This plate holds the right end of a 4 kg cooling coil, stands in its drain pan and blocks the air's way round that end; water dripping from the tube bends outside it must reach a drain on the coil's side. With x outward from the plate's coil side, y back from the inside of the pan's front wall and z up from the pan's floor, three rows of twelve tubes, expanded to 8.3 mm, pass at y 20.15, 41.8 and 63.45, from z 23.55, 11.05 and 23.55 upward at 25 mm pitch. M4 screws come down through a sheet at z 309.8 (x 11, y 30.8 and 52.8) and back through the pan's wall (x 11, z 11.8), the pan's rim is at z 18.8 and the inside of its back wall at y 79.6, a fixed rail faces the coil at y 80.8, and the way in ends at x 26; 2,000 are made a year.

One folded sheet can do all of this. I take 1.2 mm galvanised steel, as the plate stands in the wet, and laser cut it, because 2,000 a year don't pay for a punching tool with 36 tube holes. The holes are 8.2 mm within 0.05, so the expanded tubes always grip.

All flanges point away from the fins:

- The top one, 20 mm, takes two M4 clinch nuts. They lie between the tube rows, where the screw tips are farthest from the tubes. The plate's half of the coil is only 20 N.
- The back one reaches out 25 mm and lies against the rail, which shuts the gap to the air. It starts 1 mm above the pan's rim and passes the way in with 1 mm to spare.
- A small tab on the toe takes the pan's screw in a third nut.

The foot rests on the pan's floor and leaves the water outside it only narrow gaps at its ends. Two notches, 14 x 5 mm, let it through to the drain.

The part in CadQuery (millimetres):

```python
"""Right evaporator plate, drawn where it stands in the air conditioner: the brief's zero point lies at x 208, y 7.2, z 381.2."""

from math import radians, sin
import cadquery as cq

SHEET = 1.2  # every bend has an inside radius of one thickness
FOLD = 2 * SHEET
NUT_HOLE = 5.4
WIDTH = 508
HALF = WIDTH / 2
LIP = 20
OPENING = HALF - LIP
OUTLET_Z = 536
SHELF_Z = 375
LINING_T = 5
EXPANDED_D = 8.3
COLLAR_D = EXPANDED_D - 0.1  # the holes of fins and end plates as made; the expanded tubes stretch them
TUBE_PITCH = 25
ROW_PITCH = TUBE_PITCH * sin(radians(60))
COIL_X = (-186, 208)  # between the end plates
EVAP_Y, EVAP_ROWS, EVAP_TUBES = 49, 3, 12
EVAP_Z = (OUTLET_Z - EVAP_TUBES * TUBE_PITCH / 2, OUTLET_Z + EVAP_TUBES * TUBE_PITCH / 2)
EVAP_FRONT = 16
EVAP_BACK = 88
EVAP_TOP = EVAP_Z[1] + LINING_T
EVAP_REACH = OPENING - 1
EVAP_TAB, EVAP_SCREW_XS, EVAP_SCREW_YS = 19, (COIL_X[0] - 11, COIL_X[1] + 11), (38, 60)
PAN_FRONT = 6
PAN_Z = SHELF_Z + LINING_T
PAN_H = 20
PAN_PLAY = 1
PAN_RIM = PAN_Z + PAN_H
PAN_SCREW_Z = PAN_Z + 13
DRAIN_NOTCH = (14, 5)


def evap_tube(row, k):
    """y and z of tube k, counted upward, in a row, counted from the front. Rows are staggered by half a pitch."""
    return EVAP_Y + (row - (EVAP_ROWS - 1) / 2) * ROW_PITCH, EVAP_Z[0] + (k + 0.75 - row % 2 / 2) * TUBE_PITCH


def flange(corner, inward, length, span, t=SHEET):
    """A square bend and its leg along +x.
    corner: where the outer faces would meet; inward: from there into the sheet; length: outside."""
    normal = cq.Vector(*inward).cross(cq.Vector(1, 0, 0))
    outer, inner = 2 * t * (1 - sin(radians(45))), t * (2 - sin(radians(45)))
    return (
        cq.Workplane(cq.Plane(corner, inward, normal))
        .moveTo(2 * t, 0)
        .lineTo(2 * t, t)
        .threePointArc((inner, inner), (t, 2 * t))
        .lineTo(t, length)
        .lineTo(0, length)
        .lineTo(0, 2 * t)
        .threePointArc((outer, outer), (2 * t, 0))
        .close()
        .extrude(span)
    )


end = 1

x, front, foot = COIL_X[end], PAN_FRONT + SHEET, PAN_Z + SHEET
tubes = [evap_tube(row, k) for row in range(EVAP_ROWS) for k in range(EVAP_TUBES)]

sheet = (
    cq.Workplane("YZ", origin=(x, 0, 0))
    .polyline([
        (front + FOLD, foot),
        (EVAP_BACK - FOLD, foot),
        (EVAP_BACK - FOLD, EVAP_TOP - FOLD),
        (EVAP_FRONT, EVAP_TOP - FOLD),
        (EVAP_FRONT, PAN_RIM),
        (front + FOLD, PAN_RIM),
    ])
    .close()
    .pushPoints(tubes)
    .circle(COLLAR_D / 2)
    .extrude(SHEET)
)
notches = (
    cq.Workplane("YZ", origin=(x, 0, 0))
    .pushPoints([(EVAP_Y + side * ROW_PITCH, foot + DRAIN_NOTCH[1] / 2) for side in (-1, 1)])
    .rect(*DRAIN_NOTCH)
    .extrude(SHEET)
)

top = flange((x, EVAP_BACK - FOLD, EVAP_TOP), (0, 0, -1), LIP, EVAP_BACK - FOLD - EVAP_FRONT)
tab = flange((x, front, PAN_RIM), (0, 1, 0), EVAP_TAB, PAN_RIM - foot - 2 * PAN_PLAY)
back = flange((x, EVAP_BACK, PAN_RIM + PAN_PLAY), (0, -1, 0), EVAP_REACH - x,
              EVAP_TOP - 2 * FOLD - PAN_RIM - PAN_PLAY)

top_holes = (
    cq.Workplane("XY", origin=(0, 0, EVAP_TOP - SHEET))
    .pushPoints([(EVAP_SCREW_XS[end], y) for y in EVAP_SCREW_YS])
    .circle(NUT_HOLE / 2)
    .extrude(SHEET)
)
tab_hole = (
    cq.Workplane("XZ", origin=(0, PAN_FRONT + FOLD, 0))
    .center(EVAP_SCREW_XS[end], PAN_SCREW_Z)
    .circle(NUT_HOLE / 2)
    .extrude(SHEET)
)

result = sheet.cut(notches).union(top).union(tab).union(back).cut(top_holes).cut(tab_hole)
```
